- Needed: the undriven end of a pool robot's rotating brush, to carry the brush tube in a plain bearing.
- Take z = 0 at the tube's end face, positive outward.
- Tube: 44 mm outside, 40 mm bore, with four inner keys 2.4 mm wide and 1.6 mm high. A soft skin 48 mm across is wrapped round it and must not creep off the end.
- Bearing: acetal, bore 14.3 mm, slightly tapered, from z = 2.45 to 20.4 mm, with a collar 24.6 mm across at its inner end.
- Speed 110 rpm, lubricated only by pool water with some sand.
- Radial load up to 40 N, when half the robot's 80 N dry weight rests on this end.
- The tube must flood and drain through its ends.
- 30,000 a year.

A journal that runs in water without grease suggests acetal, and one moulding can combine journal, flange and tube fitting. But the bearing is acetal too, and acetal wears and squeaks on itself far more than on another plastic. So this fitting is moulded in PBT, which slides well on acetal and hardly swells in water. It is unfilled, as glass fibres would scour the bearing. Hot water, above some 60 °C, would make PBT brittle in time, but a pool stays far cooler.

The journal is 14 mm at its root, which leaves 0.3 mm of play for water and sand, and it tapers with the bearing. It is hollow, with a 2.8 mm wall, so it cools evenly. With 40 N at the middle of the bearing, 9.4 mm out, the root sees 376 N mm over a section modulus of 234 mm³: 1.6 MPa.

A spigot 39.7 mm across reaches 20 mm into the tube. Four grooves, 3.2 mm wide, take the keys, so the fitting turns with the tube.

The flange is 49 mm across and 2 mm thick. It covers the tube's end and stands just proud of the skin, which keeps the skin in place. Four slots of 6 x 2.1 mm through it let the tube fill and drain.

CAD program (CadQuery, mm):

```python
"""Brush idle end, of unfilled PBT. Z points outward, and the tube's end face lies at z = 141 here, not at 0."""

import math
import cadquery as cq

DRAFT = 0.7
SEAT = 2.5  # thickness of the journal's closed end
PLAY = 0.3  # the spigot's play in the tube
TUBE_D = 44
TUBE_WALL = 2
TUBE_KEYS = 4
SPIGOT_L = 20
BRUSH_HALF = 141
BRUSH_PIN_D = 14
FORK_X = (158, 161.4)


def lean(height, draft=DRAFT):
    return abs(height) * math.tan(math.radians(draft))


def turned(*outline):
    """A solid of revolution about Z, from (radius, z) corners."""
    return cq.Workplane("XZ").polyline(outline).close().revolve(360, (0, 0, 0), (0, 1, 0))


end = FORK_X[1]
bore = TUBE_D - 2 * TUBE_WALL
spigot_end = BRUSH_HALF - SPIGOT_L
flange_top = BRUSH_HALF + 2
seat = end - SEAT
d = lean(SPIGOT_L)

fitting = turned(
    # spigot
    (bore / 2 - 4, spigot_end),
    ((bore - PLAY) / 2 - d, spigot_end),
    ((bore - PLAY) / 2, BRUSH_HALF),
    # flange
    (TUBE_D / 2 + 2.5, BRUSH_HALF),
    (TUBE_D / 2 + 2.5, flange_top),
    # journal, hollow up to its closed end
    (BRUSH_PIN_D / 2, flange_top),
    (BRUSH_PIN_D / 2 - lean(end - flange_top), end),
    (0, end),
    (0, seat),
    (BRUSH_PIN_D / 2 - 2.8 - lean(seat - BRUSH_HALF), seat),
    (BRUSH_PIN_D / 2 - 2.8, BRUSH_HALF),
    (bore / 2 - 4 - d, BRUSH_HALF),
)

# grooves for the tube's keys
groove_l = bore / 2 + 2
groove = (
    cq.Workplane("XY", origin=(bore - groove_l / 2, 0, spigot_end))
    .rect(groove_l, 3.2)
    .workplane(offset=SPIGOT_L)
    .rect(groove_l - 2 * d, 3.2 - 2 * d)
    .loft(ruled=True)
)
for k in range(TUBE_KEYS):
    fitting = fitting.cut(groove.rotate((0, 0, 0), (0, 0, 1), 360 * k / TUBE_KEYS))

# slots through the flange: they let the tube fill, and drain
flood_slots = (
    cq.Workplane("XY", origin=(0, 0, BRUSH_HALF))
    .polarArray((13.3 + 15.4) / 2, 45, 360, TUBE_KEYS)
    .rect(15.4 - 13.3, 6)
    .extrude(2)
)

result = fitting.cut(flood_slots)
```
